- Earthed wall between the front cable bay and the live compartment of outdoor 25 kV switchgear, −40 to +40 °C.
- Datum: cabinet centre line (x), top of pad, wall's bay face.
- Side walls: 3.04 mm steel, 2,127.9 mm apart inside. Their base flanges reach in to x = ±1,017 at height 3 to 6; above 1,172 their lips stand 2,083.9 apart.
- Six bushings at x = ±235, ±475, ±715, height 910: collar 76 mm, rear flange 136 mm, three M10 fixings on a 111 mm circle, one of them straight above the centre.
- Two removable service covers: x = ±25 to ±1,050, height 40 to 810. M8 fixings at ±42 and ±1,033 (heights 57, 350, 710) and ±595 (57, 793). Each has a pane behind it, x = 178 to 917, height 413 to 772.
- Roof seal: 24 mm wide, at height 1,245.
- Floor and beams bear at height 6, with about 70 kg of switches (estimate).
- Floor vents breathe under the wall.
- 1,500 a year.

The wall has to close off the live compartment, hold six bushings and still let a crew reach the contacts. I laser cut it from 3.04 mm mild steel, the side walls' gauge, so the welds join equal thicknesses, and fold it to a C.

The 30 mm top flange carries the 24 mm roof seal. The 50 mm foot takes the floor and its beams. It sits 3 mm above the pad, which leaves the gap for the vents. The lower corners are notched round the side walls' base flanges, and the top is narrowed to pass between their lips with 0.8 mm at each side.

Two hatches of 955 × 700 mm give access. Each cover laps its hatch by 35 mm all round, and the pane clears the upper edge by 3 mm. The bushing holes are 79.4 mm, 1.7 mm clear round the collar, which leaves a 28 mm ring of wall for the flange. The 8 and 10 mm holes take pressed-in studs, so each nut is worked from one side only.

CAD program (CadQuery, mm):

```python
"""Switch wall."""

import math
import cadquery as cq

T = 3.04
BEND = 2 * T  # outside radius of a bend in 11 gauge
SEAM = 0.1
LIP_GAP = 0.8
HALF_W = 1067
WALL_H = 1175
GASKET, FLANGE, RETURN = 3, 50, 30  # the base flanges, and the upper ones
IN_X = HALF_W - T
LIP_IN = 22
LIP_X = HALF_W - LIP_IN - T
WALL_TOP = 1245
MID_ROOF_H = 1254
PITCH = 240
PHASES = tuple(235 + k * PITCH for k in range(3))
LANES = tuple(s * x for s in (-1, 1) for x in PHASES)
BETWEEN = tuple(PHASES[0] + (k - 0.5) * PITCH for k in range(4))
BUSHING_H = 910
BUSHING_HOLE = 79.4
STUD_CIRCLE = 111
HATCH_X, HATCH_H = (60, 1015), (75, 775)
PANEL_X, PANEL_H, PANEL_EDGE, PANEL_STUD_H = (25, 1050), (40, 810), 17, (350, 710)


def hole_circle(d, count, start=0):
    angles = [math.radians(start + k * 360 / count) for k in range(count)]
    return [(d / 2 * math.cos(a), d / 2 * math.sin(a)) for a in angles]


def rects(x, h, depth):
    """A pair of blocks, left and right, from y = 0 into the compartment."""
    middle = (x[0] + x[1]) / 2, (h[0] + h[1]) / 2
    return (
        cq.Workplane("XZ")
        .pushPoints([(s * middle[0], middle[1]) for s in (-1, 1)])
        .rect(x[1] - x[0], h[1] - h[0])
        .extrude(-depth)
    )


def discs(d, centres):
    return cq.Workplane("XZ").pushPoints(centres).circle(d / 2).extrude(-T)


FLANGE_STUDS = hole_circle(STUD_CIRCLE, 3, 90)
PANEL_STUDS = [*[(x, h) for x in (PANEL_X[0] + PANEL_EDGE, PANEL_X[1] - PANEL_EDGE) for h in (PANEL_H[0] + PANEL_EDGE, *PANEL_STUD_H)],
               *[(BETWEEN[2], h) for h in (PANEL_H[0] + PANEL_EDGE, PANEL_H[1] - PANEL_EDGE)]]

# The bay face is y = 0; the flanges point into the compartment.
# The gap under its foot lets the floor's vents breathe.
wall = (
    cq.Workplane("YZ")
    .polyline([
        (RETURN, WALL_TOP),
        (0, WALL_TOP),
        (0, GASKET),
        (FLANGE, GASKET),
        (FLANGE, GASKET + T),
        (T, GASKET + T),
        (T, WALL_TOP - T),
        (RETURN, WALL_TOP - T),
    ])
    .close()
    .extrude(IN_X, both=True)
)
wall = wall.edges("|X").filter(lambda e: abs(e.Center().y) < 0.01).fillet(BEND)
wall = (
    wall.edges("|X")
    .filter(lambda e: abs(e.Center().y - T) < 0.01 and e.Center().z < GASKET + T + 0.01
            or abs(e.Center().y - T) < 0.01 and e.Center().z > WALL_TOP - T - 0.01)
    .fillet(T)
)

# notches for the base and the lip
wall = wall.cut(rects((HALF_W - FLANGE - SEAM, HALF_W), (0, GASKET + BEND + SEAM), FLANGE))
wall = wall.cut(rects((LIP_X - LIP_GAP, HALF_W), (WALL_H - BEND - LIP_GAP, MID_ROOF_H), FLANGE))

hatches = rects(HATCH_X, HATCH_H, T).edges("|Y").fillet(10)
panel_studs = discs(8, [(s * x, h) for s in (-1, 1) for x, h in PANEL_STUDS])
flange_studs = discs(10, [(x + u, BUSHING_H + v) for x in LANES for u, v in FLANGE_STUDS])
bushings = discs(BUSHING_HOLE, [(x, BUSHING_H) for x in LANES])

result = wall.cut(hatches).cut(panel_studs).cut(flange_studs).cut(bushings)
```
